This part takes the torque out of a robot joint and into the next housing. z = 0 is the output bearing's face; positive z points into the gear.

Neighbours:
- Bearing's inner ring: 126 mm outside, 40 mm bore, 32 mm deep. Behind it the gear's boss has the same bore.
- Eight M10 screws on 60 mm clamp all three. Four 8 mm dowels on 66 mm stand 9 mm out of the ring.
- Next housing: socket of 158 mm bore, from z = -9 to -35. Eleven radial M6 screws and a 6 mm pin, 30° apart, enter at z = -22.
- A 25 mm cable tube turns with this part and needs a long seat; cables need 20 mm.

Loads: 1,530 N m peak torque, and the same as tilting moment. Gear grease must not leak out. 600 a year.

Every interface but one dowel's slot is round, so the piece is turned, then drilled, and the slot is milled. I choose 7075 because the M6 threads and the dowel's flank work hard in aluminium.

A 39.96 mm hub, 36 mm long, runs through the ring and 4 mm into the gear's boss, and centres both. Inside, the cable tube is shrunk into a 52 mm seat. The web is 18 mm thick. A spigot of 157.9 mm with a 14 mm wall fills the socket and gives the radial screws their thread.

At an assumed 40 kN a screw and friction of 0.15, the M10 screws hold 8 × 40 × 0.15 × 30 = 1,440 N m. One dowel takes the remaining 90 N m: 2.7 kN on 8 × 9 mm, or 38 MPa. It sits in a radial slot, so it can't disturb the hub's centring. The other three holes are 8.3 mm and leave their dowels free.

A groove in the face takes an O-ring, which stops grease at the outer edge of the joint with the bearing. It lies outside the screws and dowels, though, and grease that creeps along the hub's 0.02 mm play reaches their holes: through an open one it would leave into the next housing. So the slot and the three 8.3 mm holes are blind, 10 mm deep from the bearing's face. That clears the dowels' 9 mm by 1 mm and leaves 8 mm of web, or 5.5 mm under a drill's point. The M10 holes have to run through, so the eight screws get anaerobic sealant under their heads, and are tightened while it is wet.

The model, in OpenSCAD:

```openscad
// Large output flange. Here z = 0 is the rim of the next housing's socket; the bearing's face, the brief's z = 0, lies at z = 9.

$fn = 240;
eps = 0.01;

lead_in = 0.5;
slip = 0.02;  // play a side at a pilot
spigot_play = 0.05;  // a side, in a socket
dowel_room = 0.3;  // in a hole that a dowel only passes
dowel_slot = 1;  // how much longer than wide a dowel's radial slot is
dowel_pocket = 10;  // depth of the dowels' slot and holes, which are blind to keep the grease in; the dowels stand out 9
shrink_fit = 0.002;

// The mouth of a housing, which takes a spigot and holds it by a ring of radial screws and an index pin.
socket_r = 79;
socket_depth = 26;
socket_rim = 14;  // the spigot's wall
socket_m = 6;
socket_places = 12;
socket_pin = 6;

tube_d = 25;
tube_bore = 22;
face = 9;  // z of the output bearing's face
inner = [126, 40, 41];  // its inner ring: outside, bore, z of its back
o_ring = [100, 2];  // bore, cord

// Screws and dowels on their pitch circles
screw_pcd = 60;
screw_count = 8;
screw_clear = 11;  // ISO 273
dowel_pcd = 66;
dowel_count = 4;
dowel_m = 8;
dowel_first = 22.5;

// Corners [r, z]; a third number is a chamfer there.
function cut_corners(points) =
    let (n = len(points))
    [for (i = [0 : n - 1])
        let (p = points[i], corner = [p[0], p[1]])
        each len(p) < 3 ? [corner] :
            [for (j = [i + n - 1, i + 1])
                let (q = points[j % n], edge = [q[0], q[1]] - corner)
                corner + edge * p[2] / norm(edge)]];

// Its hub centres the output bearing and the flexspline, and is a long seat for the cable tube.
module output_flange_section() {
    web = face;
    tube = tube_d / 2 * (1 - shrink_fit);
    hub = inner[1] / 2 - slip;
    end = inner[2] + 4;
    polygon(cut_corners([
        [tube_bore / 2, -web, lead_in],
        [socket_r - socket_rim, -web],
        [socket_r - socket_rim, -socket_depth],
        [socket_r - spigot_play, -socket_depth, lead_in],
        [socket_r - spigot_play, 0, lead_in],
        [inner[0] / 2 - 1, 0],
        [inner[0] / 2 - 1, web, lead_in],
        [hub, web],
        [hub, end, lead_in],
        [tube, end, 0.3],
        [tube, 2 - web],
        [tube_bore / 2, 2 - web]
    ]));
}

// The cord is squeezed by a fifth.
module o_ring_groove() {
    middle = o_ring[0] + o_ring[1];
    width = o_ring[1] * 4 / 3;
    depth = o_ring[1] * 0.8;
    rotate_extrude()
        translate([(middle - width) / 2, face - depth])
            square([width, depth + eps]);
}

// A radial slot for the ring's first dowel: it takes torque on its flanks, and leaves the centring to the pilot.
module first_dowel_slot() {
    rotate(dowel_first)
        translate([dowel_pcd / 2, 0, face - dowel_pocket])
            linear_extrude(dowel_pocket + eps)
                hull()
                    for (x = [-1, 1] * dowel_slot / 2)
                        translate([x, 0])
                            circle(d = dowel_m + 2 * slip);
}

// One dowel clocks the flange in its slot; the others tie the bearing to the flexspline, and have room here.
// Only the screws' holes run through the web, so their heads are sealed.
module output_flange_holes() {
    for (k = [0 : screw_count - 1])
        rotate(k * 360 / screw_count)
            translate([screw_pcd / 2, 0, -face - eps])
                cylinder(d = screw_clear, h = 2 * face + 2 * eps);
    for (k = [1 : dowel_count - 1])
        rotate(dowel_first + k * 360 / dowel_count)
            translate([dowel_pcd / 2, 0, face - dowel_pocket])
                cylinder(d = dowel_m + dowel_room, h = dowel_pocket + eps);
}

// The radial screws' holes; the last is the index pin's.
module spigot_holes() {
    depth = socket_rim + 0.5;
    for (k = [0 : socket_places - 1])
        rotate((k + 0.5) * 360 / socket_places)
            translate([socket_r - depth, 0, -socket_depth / 2])
                rotate([0, 90, 0])
                    cylinder(d = k < socket_places - 1 ? socket_m : socket_pin, h = depth);
}

difference() {
    rotate_extrude() output_flange_section();
    o_ring_groove();
    first_dowel_slot();
    output_flange_holes();
    spigot_holes();
}
```
